- Hangs a small plastic control box beside a rail on a moving robot tool.
- Datum: the rail's vertical inner face (Y = 0) at the level of its underside (Z = 0), X = 0 at the box's middle.
- Rail: 25 mm high, with a 6 mm slot for M5 nuts at Z = 12.5.
- Box: 125 (X) x 85 (Y) mm, its flat top at Z = 0 and its centre at Y = 47.5. M3 fixings at X = ±40, Y = 27.5 and 67.5.
- A 14 mm post stands at X = -58, Y = 31.5, from Z = 1 upward. Other posts may pass over the box from Z = 5.
- Box and contents 0.25 kg, shaken at 3 g in any direction.
- One per tool, 100 a year.

With under 5 mm above the box, including screw heads, only thin sheet fits. Stainless 304, 2 mm thick, is stiff enough and needs no finish.

One bend makes the piece. A leg 19.5 mm high stands against the rail, with two 5.5 mm holes at slot height. The flat part lies on the box. It is 100 mm wide, so its edge passes the post with 1 mm to spare.

A full sheet isn't needed between the fixings. The flat part is therefore a 12 mm web along the rail with two arms, each 20 mm wide and round-ended, over the four 3.4 mm holes. The cut-out saves about 60 g.

Shaken, the box pulls with 0.25 x 29.4 = 7.4 N. At the arms' roots that is 7.4 x 35.5 / 26.7 = 10 MPa, so 12 mm inner radii are ample there.

A laser cuts outline and holes in one pass, and a press brake folds the leg to a 2 mm inside radius.

The part in CadQuery (millimetres):

```python
"""Box bracket. Here Y = 0 is the box's middle, so the rail's inner face lies at Y = -47.5."""

import cadquery as cq

CLEARANCE = {3: 3.4, 4: 4.5, 5: 5.5, 6: 6.6}
RAIL = 25
LONG_PITCH = 156
BOX_Y = -18
STRAP_W, STRAP_T, STRAP_PITCH, STRAP_END, STRAP_BOLT_PITCH = 20, 2, 80, 32, 40
STRAP_FLARE_R, STRAP_WEB, STRAP_LEG, STRAP_BEND_R, STRAP_CORNER_R = 12, 12, 19.5, 2, 2
STRAP_SCREW_PITCH = 40
STRAP_BACK = (RAIL - LONG_PITCH) / 2 - BOX_Y  # the near rail's inner face, from the box's middle

H = RAIL / 2
STRAP_L = STRAP_PITCH + STRAP_W

bracket = (
    cq.Workplane("YZ", origin=(-STRAP_L / 2, 0, 0))
    .polyline([(STRAP_BACK, 0), (STRAP_END, 0), (STRAP_END, STRAP_T), (STRAP_BACK + STRAP_T, STRAP_T),
               (STRAP_BACK + STRAP_T, STRAP_LEG), (STRAP_BACK, STRAP_LEG)])
    .close()
    .extrude(STRAP_L)
    .edges(cq.selectors.NearestToPointSelector((0, STRAP_BACK + STRAP_T, STRAP_T)))
    .fillet(STRAP_BEND_R)
    .edges(cq.selectors.NearestToPointSelector((0, STRAP_BACK, 0)))
    .fillet(STRAP_BEND_R + STRAP_T)
    .edges("|Y and >Z")
    .fillet(STRAP_CORNER_R)
)

# two arms; the web that joins them lies behind the rail
outline = (
    cq.Workplane("XY")
    .moveTo(0, STRAP_BACK)
    .lineTo(STRAP_L / 2, STRAP_BACK)
    .lineTo(STRAP_L / 2, STRAP_END - STRAP_W / 2)
    .threePointArc((STRAP_PITCH / 2, STRAP_END), (STRAP_L / 2 - STRAP_W, STRAP_END - STRAP_W / 2))
    .lineTo(STRAP_L / 2 - STRAP_W, STRAP_BACK + STRAP_WEB + STRAP_FLARE_R)
    .tangentArcPoint((-STRAP_FLARE_R, -STRAP_FLARE_R), relative=True)
    .lineTo(0, STRAP_BACK + STRAP_WEB)
    .mirrorY()
    .extrude(STRAP_LEG)
)

bracket = (
    bracket.intersect(outline)
    .copyWorkplane(cq.Workplane("XY", origin=(0, 0, STRAP_T)))
    .rarray(STRAP_PITCH, STRAP_BOLT_PITCH, 2, 2)
    .hole(CLEARANCE[3])
    .copyWorkplane(cq.Workplane("XZ", origin=(0, STRAP_BACK, H)))
    .rarray(STRAP_SCREW_PITCH, 1, 2, 1)
    .hole(CLEARANCE[5])
)

result = bracket
```
